Two legs of a carrying loop, 18 mm steel tube with centres 172 mm apart, have to be joined to the body of a hand-held rescue tool. The datum is the centre of four M6 screws in a 26 mm square, whose heads are 10 mm across; on the other side the part rests on 12 mm spacers round the screws. The tubes pass 6° off square and are welded on. A jerk of 500 N on the loop acts along the tool, 170 mm in front of this part, and is shared by the legs. It is used outdoors, and 500 are needed a year.

Everything here lies in one plane, so a flat plate does it: S355, laser cut, welded to the tube and powder coated with it.

Twisting of the arms sets the thickness. Each leg brings 250 N × 170 mm = 42.5 Nm. In an arm 20 mm high and 8 mm thick that gives about 130 MPa of shear, against some 205 MPa at yield; a 6 mm plate would reach about 217 MPa.

The middle widens to a 44 mm square, which leaves 3 mm of plate round each spacer. Its corners, and those where the arms begin, are rounded to 5 mm. The holes are 6.6 mm. The arm ends are hollowed to a radius of 9.6 mm, so the tube nests in them for welding; the 0.6 mm over the tube's own radius makes room for its slant through the plate.

The model, in CadQuery:

```python
"""Handle bracket."""

import cadquery as cq

HANDLE_X = 86
HANDLE_D = 18
BRACKET_H = 20
BRACKET_T = 8
BRACKET_PAD = 44
M6_CLEAR = 6.6
HANDLE_SCREWS = [(x, z) for x in (13, -13) for z in (13, -13)]

bracket = (
    cq.Workplane("XY")
    .rect(2 * HANDLE_X - HANDLE_D / 2 - 2, BRACKET_H)
    .extrude(BRACKET_T)
    .union(cq.Workplane("XY").rect(BRACKET_PAD, BRACKET_PAD).extrude(BRACKET_T))
    .edges("|Z")
    .filter(lambda e: abs(e.Center().x) < BRACKET_PAD)
    .fillet(5)
)

for places, d in (([(side * (HANDLE_X + 0.5), 0) for side in (1, -1)], HANDLE_D + 1.2), (HANDLE_SCREWS, M6_CLEAR)):
    bracket = bracket.cut(cq.Workplane("XY").pushPoints(places).circle(d / 2).extrude(BRACKET_T))

result = bracket
```
